In each leg of a standing display figure, this brace ties the top of the knee to a 16 mm cross pin in the thigh, so that the locked knee stays locked even if its own screws slacken; in that case it sees about 8 kN along its length. Measured from the pin's axis, it is held between two knee plates 40 mm apart by one M6 screw from each side, 23 mm forward and 184 mm down, and a cable duct seats on it 16 mm behind the pin, with two M3 screws 14 mm down and 8 mm to either side. It stands indoors in plain view, nothing moves, and we need 12 a year.

The strut closes a triangle with knee pin and thigh pin, so it mostly carries load along its length. I mill it from a 6061-T6 block, 40 mm wide to fill the gap between the knee plates.

The lower limb is 26 mm deep and runs straight up from the screws. It then leans back to the pin, with 30 mm radii at the bend. That puts the limb up to about 17 mm off the line of force, so 8 kN gives 8 MPa direct and about 30 MPa of bending, far below yield.

The eye is bored 16 mm. Its thinnest wall is 8 mm, at the flat rear face where the duct seats. The M6 and M3 threads are cut straight into the block, so no nuts are needed between the plates.

The model, in build123d:

```python
"""Knee strut. x runs forward, y to the left and z up. The origin is at the ankle, 35 mm behind the pin's axis and 666 mm below it."""

import math
from collections import namedtuple
from build123d import *

X, Y, Z = Vector(1, 0, 0), Vector(0, 1, 0), Vector(0, 0, 1)
CUT = Mode.SUBTRACT
THIGH_PIN = (35, 666)
POST = 40
KNEE_PLATE_T = 15
THIGH_IN = POST / 2 + KNEE_PLATE_T
THIGH_REAR = 19
PIN_D = 16
STRUT = [(48, 468, 4), (74, 468, 4), (74, 622, 30), (44, 688, 12), (THIGH_REAR, 680, 10), (THIGH_REAR, 640, 12), (48, 600, 30)]
SEAT_PLAY = 0.02
Row = namedtuple("Row", "kind d length grip well seats nut scallop")
BUTTON = "Button screw"
SUNK = "Countersunk screw"
TAPPING = "Tapping screw"
DOWEL = "Dowel"
PITCH = {2.9: 1, 3: 0.5, 4: 0.7, 5: 0.8, 6: 1, 8: 1.25, 10: 1.5}
CLEARANCE = {2.9: 3.4, 3: 3.4, 4: 4.5, 5: 5.5, 6: 6.6, 8: 9, 10: 11}
COUNTERBORE = {2.9: 6.5, 3: 6.5, 4: 8, 5: 10, 6: 11}
PILOT_HOLE = 2.4
DEEP = 90


def row(kind, d, length, grip, way, points, well=0, both=False, nut=False, scallop=None):
    """Screws whose heads bear at the points and face that way; grip is what they clear before the thread; both repeats them across y = 0.
    scallop: the direction in which a screw's well opens sideways; the strut's screws need none."""
    seats = [(Vector(p), way) for p in points]
    seats += [(Vector(p.X, -p.Y, p.Z), Vector(w.X, -w.Y, w.Z)) for p, w in seats if both]
    return Row(kind, d, length, grip, well, [Location(Plane(p, x_dir=scallop and (math.copysign(scallop.X, p.X), math.copysign(scallop.Y, p.Y), scallop.Z), z_dir=w)) for p, w in seats], nut, bool(scallop))


STRUT_SCREWS = row(SUNK, 6, 25, KNEE_PLATE_T, Y, [(58, THIGH_IN, 482)], both=True)
DUCT_SCREWS = row(BUTTON, 3, 12, 6, -X, [(THIGH_REAR - 6, 8, z) for z in (652, 753)], DEEP, both=True)


def side(y):
    """For sketches in x and z, extruded toward -y."""
    return Plane((0, y, 0), x_dir=X, z_dir=-Y)


def outline(points):
    """A closed outline through the points; a third number rounds that corner."""
    ends, edges = [], []
    for before, here, after in zip(points[-1:] + points, points, points[1:] + points[:1]):
        p = Vector(here[:2])
        a, b = (Vector(before[:2]) - p).normalized(), (Vector(after[:2]) - p).normalized()
        if len(here) == 2:
            ends.append((p, p))
            continue
        half = math.radians(a.get_angle(b)) / 2
        ends.append((p + a * here[2] / math.tan(half), p + b * here[2] / math.tan(half)))
        edges.append(Edge.make_three_point_arc(ends[-1][0], p + (a + b).normalized() * (here[2] / math.sin(half) - here[2]), ends[-1][1]))
    edges += [Edge.make_line(a[1], b[0]) for a, b in zip(ends, ends[1:] + ends[:1])]
    face = Face(Wire(edges))
    return face if face.normal_at().Z > 0 else -face


def turned(points):
    """Revolves (radius, z) about z; a third number chamfers that corner."""
    corners = []
    for before, here, after in zip(points[-1:] + points, points, points[1:] + points[:1]):
        p = Vector(here[:2])
        corners += [p] if len(here) == 2 else [p + (Vector(q[:2]) - p).normalized() * here[2] for q in (before, after)]
    return Solid.revolve(side(0) * Face(Wire.make_polygon(corners)), 360, Axis.Z)


def scallop(r, foot):
    """A round-nosed slot along z that is open toward +x."""
    return Solid.extrude(Pos(0, 0, foot) * Face(Wire([Edge.make_three_point_arc((0, r), (-r, 0), (0, -r)), *Wire.make_polygon([(0, -r), (20, -r), (20, r), (0, r)], close=False).edges()])), Z * (DEEP - foot))


def holes(*rows):
    """Cuts the rows' counterbores, clearance holes and threads from the piece in hand."""
    tools = []
    for r in rows:
        if r.kind == DOWEL:
            loose, top, floor = (r.d + SEAT_PLAY) / 2, r.well + 1, -r.length - 1
            tools += [turned([(0, top), (loose, top), (loose, -r.grip), (r.d / 2, -r.grip), (r.d / 2, floor), (0, floor - 0.3 * r.d)]).moved(seat) for seat in r.seats]
            continue
        clear, pitch, tip = CLEARANCE[r.d] / 2, PITCH[r.d], -r.length - 2 * PITCH[r.d]
        if r.kind == SUNK:
            steps = [(1.12 * r.d + 0.8, 0.8), (clear, clear - 1.12 * r.d)]
        else:
            steps = [(COUNTERBORE[r.d] / 2, r.well), (COUNTERBORE[r.d] / 2, 0), (clear, 0)] if r.well and not r.scallop else [(clear, 0.5)]
        steps.append((clear, -r.grip))
        if r.kind == TAPPING:
            steps += [(PILOT_HOLE / 2, -r.grip), (PILOT_HOLE / 2, tip)]
        elif not r.nut:
            steps += [(r.d / 2, -r.grip), (r.d / 2, tip), ((r.d - pitch) / 2, tip), ((r.d - pitch) / 2, tip - 2 * pitch)]
        tool = turned([(0, steps[0][1]), *steps, (0, steps[-1][1])])
        tool = tool.moved(Rot(0, 0, 37)) + scallop(COUNTERBORE[r.d] / 2, 0) if r.scallop else tool.moved(Rot(0, 0, 37))
        tools += [tool.moved(seat) for seat in r.seats]
    add(tools, mode=CUT)


with BuildPart() as part:
    with BuildSketch(side(POST / 2)):
        add(outline(STRUT))
        with Locations(THIGH_PIN):
            Circle(PIN_D / 2, mode=CUT)
    extrude(amount=POST)
    holes(STRUT_SCREWS, DUCT_SCREWS)

result = part.part
```
